Rain and dust must stay out of a drone's battery bay, whose hatch is opened after every flight. Measured forward from the middle of the hatch's rear edge, the bay's window has half-widths of 35.5 mm from 0 to 176, 28.5 at 213 and 22 at 228; the frame round it has no member along the rear edge. Stops 6.2 mm across, at 50, ±42.3 and at 236, 0, hold the closed hatch 1.4 mm above the frame, and the hatch's locating lips reach out to ±35 mm, so the seal has to live between lips and stops; 60 a year.

I cut the seal by laser from 2 mm foam sheet. Closed to 1.4 mm it is squeezed by 30 percent, enough to follow an uneven painted face without bowing the hatch. The hatch's stops set that squeeze, so overtightened screws cannot crush it.

The strip is 3.5 mm wide and follows the window's edge. Its inner edge is 0.5 mm outside the lips, and its outer edge passes the side stops by 0.2 mm. A wider strip would ride up on the stops.

It is a U, open at the rear, because there is no frame to lie on there. The seal alone would let water and dust in there over the window's full 71 mm, and miss the need. So before every flight, waterproof tape 50 mm wide closes the joint between the hatch's rear edge and the wing, about 3 mm behind it, and reaches 20 mm past the hatch on both sides. That tape alone would still leave a gap at each side, where the wing's nose stands up to 11 mm clear of the body and the bay is open beneath it for some 30 mm back from the hatch. So an 80 mm length of the same tape goes on first at each side, folded into the corner between the wing's underside and the body, from 50 mm behind the hatch's rear edge to 30 mm ahead of it. It is slit at the wing's nose, so that its front lies flat on hatch and body, and the long tape covers the slit. The rear is only as tight as this tape is laid, on clean and dry paint, which stays the weak point in driving rain; without it the drone doesn't fly in rain or dust.

The seal's two legs run right to the hatch's rear edge. Ending 4 mm short, they would let water that has crept under the hatch's rim pass round their ends, behind the tape. The wing's seat begins 0.4 mm behind that edge and stands 1.4 mm above the frame, so the seal is laid with both ends pushed back against it. Outside the seal, the slit between seat and frame would still lead that water down into the bay. So before the seal is laid, the slit is filled with sealant on both sides, from the window out to the body's skin and flush with the frame. In one piece the seal goes on without corner joints that could leak.

The model, in CadQuery:

```python
"""Hatch gasket."""

import cadquery as cq

OPENING = 35.5  # half width of the bay's window at the rear
HATCH_WINDOW = [(0, OPENING), (176, OPENING), (213, 28.5), (228, 22)]  # the packs tilt out through it, with the wing on
GASKET_T = 2
GASKET_W = 3.5


def both_sides(half):
    """A symmetric outline from its (x, half width) rows."""
    return cq.Workplane("XY").polyline([(x, -y) for x, y in half] + half[::-1]).close()


# Open at the rear edge, where tape closes the joint to the wing
rear = (
    cq.Workplane("XY")
    .box(2 * GASKET_W + 1, 100, GASKET_T, centered=(False, True, False))
    .translate((-(2 * GASKET_W + 1), 0, 0))
)

result = (
    both_sides(HATCH_WINDOW)
    .offset2D(GASKET_W)
    .extrude(GASKET_T)
    .cut(both_sides(HATCH_WINDOW).extrude(GASKET_T))
    .cut(rear)
)
```
